- Task: line the hollow middle of a robot joint. It shields the cables from the motor's shaft and brings the output's angle back to an encoder at the other end.
- Datum: the tube's lower end, height 0.
- It is fixed in the output flange, in a socket 22.08 mm across and 8.5 deep.
- From height 88 to 176 the motor shaft spins round it at up to 3200 rpm. The shaft's bore is 24 mm.
- The encoder's ring has a 22.1 mm bore, a bearing of its own, and an M3 set screw at height 204.7. It must come off again for service.
- A fixed cable plate has its upper face at height 217.7, where a plastic bush covers the tube's edge.
- Two 4.7 mm cores and one 3.5 mm core pass through, and twist by half a turn each way.
- Dry and clean. 400 a year.

The tube carries almost no load: it only turns an encoder ring that runs in its own bearing. What counts is a straight, smooth tube that fits between spinning shaft and cables. Drawn 6061 tube, 22 x 2, does that almost as bought. Its outside may be about 0.1 mm over or under, though, and at 22.1 mm it enters neither the socket nor the encoder's ring. So both ends must pass through a 22.05 mm ring gauge, the lower one for 9 mm and the upper one for 16; a tight end is polished down in the lathe. It is sawn to 217.7 mm, so it ends level with the cable plate under the bush.

At 22 mm outside, 1 mm is left to the shaft's bore all round. The encoder's bearing at one end and the bonded socket at the other keep that gap. Inside, 18 mm remain. The three cores lie about 10 mm across, so they have room to twist without jamming.

The only other machining is a flat, 0.4 deep and 6 long, centred under the set screw. It fixes the ring's angle, which the encoder's zero depends on. The mark that the screw's point leaves stays below the tube's round surface, so the close-fitting ring still slides off. The wall under the flat is 1.6 mm.

The part in build123d (millimetres):

```python
"""Large cable tube. Turns with the output: it keeps the harness off the rotor, and carries the absolute encoder's ring."""

import math
from collections import namedtuple
from build123d import *

Socket = namedtuple("Socket", "d outside depth screws m pin")  # a neck's bore, the countersunk screws round it, and the dowel that clocks what it takes
SOCKET_L = Socket(160, 174, 20, 12, 6, (6, 16))
Gear = namedtuple("Gear", "size od flange pcd screws m body depth out length bore shaft out_d out_pcd out_screws out_m in_d in_pcd in_m rated peak grams")
Motor = namedtuple("Motor", "od stack winding overhang gap_d bore rim slots poles torque rpm amps grams")  # winding, overhang: how far the end windings and the rotor stand past the stack
Tail = namedtuple("Tail", "name d flats bore bearing_od bearing_w tube tube_wall brake_d brake_h post_r m stud posts ring_d board_d board_hole notch lead_at notch_at core plug_r link_r tongue")  # tongue: of the cable plate; its outer face, its place across, its width
BIG = Tail("large", 30, 27.5, 24, 42, 7, 22, 2, 78, 23, 48, 4, 8, (30, 10, 20), 52, 124, 26, 13, 165, 165, 4.7, 50, 36, (33, 15, 10))
RATIO, EFFICIENCY, BOARD_T, EAR, PLATE_T = 160, 0.6, 1.6, 2, 1.5
TAIL_FLOAT = 1
RING_HUB = 9
READER_H = 5
TUBE_FLAT = 0.4


class Joint:
    """One size of joint. z runs from the reducer's seat toward the cover, the neck points along x."""

    def __init__(self, name, **sizes):
        self.__dict__.update(sizes, name=name)
        gear, motor, tail = self.gear, self.motor, self.tail
        self.input_z = gear.length - gear.out - 1
        self.stack_z = self.input_z + self.collar + motor.overhang
        self.hub_z = self.input_z + self.hub
        self.winding_z = self.stack_z + motor.stack + motor.winding
        self.floor_z = self.winding_z + self.winding_gap - self.groove
        self.bearing_z = self.floor_z + TAIL_FLOAT
        self.cup_z = self.bearing_z + tail.bearing_w + TAIL_FLOAT
        self.reader_z = self.cup_z + EAR + tail.posts[0]
        self.board_z = self.reader_z + BOARD_T + tail.posts[1]
        self.absolute_z = self.board_z + BOARD_T + tail.posts[2]
        self.plate_z = self.absolute_z + READER_H
        self.tube_z = 1.5 - gear.out - self.web
        self.peak_amps = gear.peak / RATIO / EFFICIENCY * motor.amps / motor.torque


LARGE = Joint("Large", d=200, wall=6, nose=108, neck_z=91, neck_end=130, blend=6, seam=169, top=205, band=26, rim=14, cover_wall=3, cover_m=4, cover_angles=(50, 130, 230, 310),
              neck=SOCKET_L, out=SOCKET_L, web=10, hub=30, collar=1.5, winding_gap=1.5, groove=5.5, cup_d=158, cup_m=4, cup_screws=6, lead=(61.8, 12), tail=BIG, brake_nm=8, seal=158.34,
              gear=Gear(45, 195, 16, 180, 18, 6, 160, 44, 32, 85, 52, 62, 134, 100, 12, 8, 70, 61, 4, 815, 1100, (6800, 2000, 860)),
              motor=Motor(142, 40, 6.5, 0.5, 110, 72, 3, 36, 42, 9, 3200, 55.1, (2150, 1600)))
UP = (Align.CENTER, Align.CENTER, Align.MIN)


def chamfered(points):
    """Corners (a, b), or (a, b, size) where one is chamfered."""
    out = []
    for before, p, after in zip(points[-1:] + points[:-1], points, points[1:] + points[:1]):
        for q in (before, after) if len(p) > 2 else (None,):
            f = p[2] / math.dist(p[:2], q[:2]) if q else 0
            out.append((p[0] + f * (q[0] - p[0]), p[1] + f * (q[1] - p[1])) if q else p)
    return out


def outline(points, plane=Plane.XY):
    corners = chamfered(list(points))
    turn = sum(a[0] * b[1] - a[1] * b[0] for a, b in zip(corners, corners[1:] + corners[:1]))
    return plane * Face(Wire.make_polygon([(*p, 0) for p in (corners if turn > 0 else corners[::-1])]))


def section(profile):
    """Half section (radius, z) of a turned piece."""
    return outline(profile, Plane.XZ)


def ring(inner, outer, z0, z1):
    return section([(inner / 2, z0), (outer / 2, z0), (outer / 2, z1), (inner / 2, z1)])


def cable_tube_length(s):
    return s.plate_z + PLATE_T - s.tube_z


def tube_flat(s):
    """Along the tube: where the flat for the encoder's set screw begins and ends."""
    middle = s.absolute_z + 2.5 - RING_HUB - s.tube_z
    return middle - 3, middle + 3


s = LARGE

start, end = tube_flat(s)
with BuildPart() as tube:
    revolve(ring(s.tail.tube - 2 * s.tail.tube_wall, s.tail.tube, 0, cable_tube_length(s)), Axis.Z)
    with Locations((s.tail.tube / 2, 0, start)):
        Box(2 * TUBE_FLAT, s.tail.tube, end - start, align=UP, mode=Mode.SUBTRACT)

result = tube.part
```
